A battery isolator switch has to hang beside an upright steel wall inside a vehicle, with its knob above the covers. This part carries the switch.

1. The wall is 8 mm thick. Its flat top edge has two M4 threads on its centreline, 32 mm apart. Datum: the first thread, with U away from the wall and V toward the second thread.
2. The switch's axis is vertical, at U 46, V 9.
3. The switch has a 22 mm threaded neck, 12 mm long. Its body, 46 mm across, hangs below, and a nut 4 mm high and 27 mm across flats goes on from above.
4. A hand may press the knob with 100 N. The switch must not sag noticeably.
5. Both heavy leads are bolted to the switch before it goes into the vehicle.
6. Dry interior; 1,000 a year.

The wall's top edge and the switch's shoulder can lie in one plane, so a flat plate is enough and nothing needs bending. It is laser-cut from 3 mm galvanised sheet, which needs no coating afterwards.

The plate reaches 42 mm past the wall to the switch's axis. A press of 100 N makes 4.2 N·m there. On a section 54 mm wide and 3 mm thick, 81 mm³, that is 52 MPa, and the plate sinks about 0.1 mm at the switch's axis and nearly 0.2 mm at its tip.

Plate and nut together use 7 mm of the 12 mm neck. The hole is 22.3 mm, and the two screw holes are 4.5 mm. The plate is 77 mm long and ends level with the switch's body on its far side. Its far corners are rounded to 6 and 20 mm. As only two screws hold it, switch, plate and leads go in as one unit.

The model, in FreeCAD:

```python
"""Isolator plate, in the vehicle's coordinates.

The brief's first thread is at X -252, Y 234; U runs toward -X and V toward +Y. The underside lies at Z 0, and Z points up.
"""

import math
import FreeCAD as App
import Part
from FreeCAD import Vector

WALL = 3
PLATE = 8
WALL_X = 248
ISOLATOR_AT = (-298, 243)
ISOLATOR_D = 46
ISOLATOR_NECK = 22
ISOLATOR_SCREWS = [(-WALL_X - PLATE / 2, y) for y in (234, 266)]
CLEAR = {3: 3.4, 4: 4.5, 5: 5.5, 6: 6.6, 8: 9, 10: 11}  # ISO 273 medium


def outline(points):
    """A face through corners (x, y) or (x, y, radius)."""
    marks = []
    for k, (x, y, *r) in enumerate(points):
        at = Vector(x, y, 0)
        if not any(r):
            marks.append((at, None, at))
            continue
        back, on = ((Vector(*points[i % len(points)][:2], 0) - at).normalize() for i in (k - 1, k + 1))
        half = math.acos(back.dot(on)) / 2
        leg = r[0] / math.tan(half)
        middle = at + (back + on).normalize() * (r[0] / math.sin(half) - r[0])
        marks.append((at + back * leg, middle, at + on * leg))
    edges = []
    for (_, _, last), (start, middle, end) in zip(marks[-1:] + marks, marks):
        edges.append(Part.LineSegment(last, start).toShape())
        if middle is not None:
            edges.append(Part.Arc(start, middle, end).toShape())
    return Part.Face(Part.Wire(edges))


def holes(d, places, t):
    """Through holes square to a plane."""
    return [Part.makeCylinder(d / 2, t + 2, Vector(u, v, -1)) for u, v in places]


def plate(points, t=PLATE, drilled=()):
    part = outline(points).extrude(Vector(0, 0, t))
    for d, places in drilled:
        for hole in holes(d, places, t):
            part = part.cut(hole)
    return part


(x, y), r = ISOLATOR_AT, ISOLATOR_D / 2
left = ISOLATOR_SCREWS[1][1] + 8

result = plate([(x - r, y - r, 6), (PLATE / 2 - WALL_X, y - r, 3), (PLATE / 2 - WALL_X, left, 3), (x - r, left, 20)], WALL,
               [(CLEAR[4], ISOLATOR_SCREWS), (ISOLATOR_NECK + 0.3, [ISOLATOR_AT])])
Part.show(result)
```
